A pocket multi-tool has four of these pins, two in each channel handle. One joins the handle to a plier jaw; the other carries five folding blades.

- Handle: outer faces 15.4 mm apart, walls 1.2 mm thick, 4.0 mm holes in line.
- Plier joint, measured from the handle's mid-plane: the jaw's tang is 7.4 mm wide and centred; two 1.5 mm support cheeks are centred at ±5.7 mm. All have 4.0 mm holes. A 1.2 mm spacer with a 4.1 mm hole lies on each side of the tang.
- Blade joint: blades with 4.0 mm holes and washers with 4.1 mm holes turn on the pin.
- Worst load: 3.6 kN from the tang, shared by the two cheeks. The blade joint sees about 1.1 kN.
- Outside each wall: at most 2.8 mm high. A sliding pad comes within 3.3 mm of the axis.
- It must hold the walls together for good and not catch in a pocket.
- Sweat and rain; 600,000 a year.

Bending settles the material. With the tang's load spread evenly, each half carries 1.8 kN over 5.7 − 1.85 = 3.85 mm, or 6.9 N m. A 3.95 mm shank has a section modulus of 6.05 mm³, so its surface sees about 1,150 MPa. Soft stainless wire would bend.

I use 420 wire, cold headed, with the shank induction hardened to 50 HRC and ground. The ends stay soft, so that the second head can be formed in place. The core under the hardened skin is softer, so the joint needs a proof load.

Shear is mild: 3,600 / (2 × 12.25) ≈ 147 MPa. The 3.95 mm shank leaves 0.05 mm of running play in the holes.

Both finished heads are 4.7 mm across and 1.5 mm high. That clears the pad and the height limit, and the domes leave only a 0.3 mm rim at the wall to catch cloth.

The model, in FreeCAD:

```python
"""Rivet."""

import math

import FreeCAD as App
import Part
from FreeCAD import Vector

WALL = 1.2
INSIDE = 13
OUTSIDE = INSIDE + 2 * WALL
HEAD_D, HEAD_H = 4.7, 1.5
SHANK = 3.95

top, rim = (0, OUTSIDE / 2 + HEAD_H), (HEAD_D / 2, OUTSIDE / 2 + 0.3)

# domed head: the arc is level at the top and ends at the rim
dome_h = top[1] - rim[1]
dome_r = (rim[0] ** 2 + dome_h**2) / (2 * dome_h)
half_angle = math.asin(rim[0] / dome_r) / 2
mid = (dome_r * math.sin(half_angle), top[1] - dome_r * (1 - math.cos(half_angle)))

lower_dome = Part.Arc(
    Vector(0, 0, -top[1]), Vector(mid[0], 0, -mid[1]), Vector(rim[0], 0, -rim[1])
).toShape()
side = Part.makePolygon([
    Vector(rim[0], 0, -rim[1]),
    Vector(HEAD_D / 2, 0, -OUTSIDE / 2),
    Vector(SHANK / 2, 0, -OUTSIDE / 2),
    Vector(SHANK / 2, 0, OUTSIDE / 2),
    Vector(HEAD_D / 2, 0, OUTSIDE / 2),
    Vector(rim[0], 0, rim[1]),
])
upper_dome = Part.Arc(
    Vector(rim[0], 0, rim[1]), Vector(mid[0], 0, mid[1]), Vector(0, 0, top[1])
).toShape()
axis = Part.makeLine(Vector(0, 0, top[1]), Vector(0, 0, -top[1]))

profile = Part.Face(Part.Wire([lower_dome, *side.Edges, upper_dome, axis]))
result = profile.revolve(Vector(0, 0, 0), Vector(0, 0, 1), 360)
Part.show(result)
```
